Please design the pole that carries a water probe under our boat and sets its depth by hand, 40 a year. It is raised up to 400 mm in steps of 50.

Heights are from its lower end, with the pole let right down:
- Guide bore 35.3 mm, lower mouth at 569.
- Index pin, 6 mm, at 586, on the 180 degree side.
- Guide screw's point, 5.5 mm, at 643, on the 90 degree side. It stops the pole turning, and stops it 1 mm above the last step.
- Probe lead, 3 mm, enters at 667, also at 90 degrees.
- Roof at 689. A cap with a 31.8 mm spigot, 12 long, closes the top and must stop the pole 1 mm below the first step.
- Probe holder, 31.6 mm spigot, in the lower end, with two M3 screws at height 8, at 0 and 180 degrees.

A knock of 100 N hits the holder 10 mm below the end. Fresh water.

Guide and spigots fix the section at 35 mm outside and 32 inside, so drawn 6061 tube with a 1.5 mm wall serves as it comes. It is sawn to 690 mm, which puts the cap 1 mm above the roof, then slotted, drilled and anodised.

Nine holes of 6.6 mm, from 186 to 586 mm up, give the eight steps. The 0.6 mm of play lets the pin snap in.

One slot, 6 mm wide, does three jobs: it guides the screw's point, passes the lead and ends the travel. It runs from 239 to 673 mm, and its lower end meets the point 1 mm past the last step. Its top stays 5 mm below the cap's spigot.

The worst section is the index hole at 536 mm, just outside the guide. There 100 N x 546 mm bends about 1,030 mm³, or 53 MPa. Even three times that at the hole's edge is below the yield of 240.

The model, in CadQuery:

```python
"""Outer tube. The pole, round the probe and its lead. Each hole of the row is one depth; the slot keeps the row under the plunger, and its lower end is the upper stop."""

import cadquery as cq

CLEAR = {2.5: 2.9, 3: 3.4, 4: 4.5, 5: 5.5, 6: 6.6}  # clearance holes
PLATE = 6
BRIDGE_TOP = 60
BRIDGE_T = 5
UNDERSIDE = BRIDGE_TOP - BRIDGE_T
OUTER_D = 35
OUTER_L = 690
POLE_WALL = 1.5
DEPTH_STEP, DEPTH_STEPS, OVERRUN = 50, 8, 1  # the stops lie just beyond the first and the last step
POLE_TRAVEL = DEPTH_STEP * DEPTH_STEPS
SLEEVE_PORTS = {"gland": (90, -11, 12, 1.5), "guide": (90, -35, 8, 1.25), "plunger": (180, -92, 10, 1)}  # angle, height, thread, pitch
DOG_D = 5.5
SLOT_W = 6
INDEX_HOLE = 6.6
CROSS_SCREW = 8
POLE_BORE, SLEEVE_TOP = OUTER_D - 2 * POLE_WALL, UNDERSIDE - PLATE
OUTER_END = BRIDGE_TOP + OVERRUN - OUTER_L
ON_POLE = {name: SLEEVE_TOP + z - OUTER_END for name, (_, z, *_) in SLEEVE_PORTS.items()}
SLOT_ENDS = (ON_POLE["guide"] - POLE_TRAVEL - OVERRUN + (SLOT_W - DOG_D) / 2, ON_POLE["gland"] + SLOT_W / 2)

low, high = SLOT_ENDS
pole = cq.Workplane("XY").circle(OUTER_D / 2).circle(POLE_BORE / 2).extrude(OUTER_L)

# the slot, on the +Y side
slot = (
    cq.Workplane("XZ")
    .center(0, (low + high) / 2)
    .slot2D(high - low + SLOT_W, SLOT_W, 90)
    .extrude(-OUTER_D)
)

# the plunger's row, on the -X side
row = (
    cq.Workplane("YZ")
    .pushPoints([(0, ON_POLE["plunger"] - k * DEPTH_STEP) for k in range(DEPTH_STEPS + 1)])
    .circle(INDEX_HOLE / 2)
    .extrude(-OUTER_D)
)

# the guard's screws, through both walls
screws = cq.Workplane("YZ").center(0, CROSS_SCREW).circle(CLEAR[3] / 2).extrude(OUTER_D, both=True)

result = pole.cut(slot).cut(row).cut(screws)
```
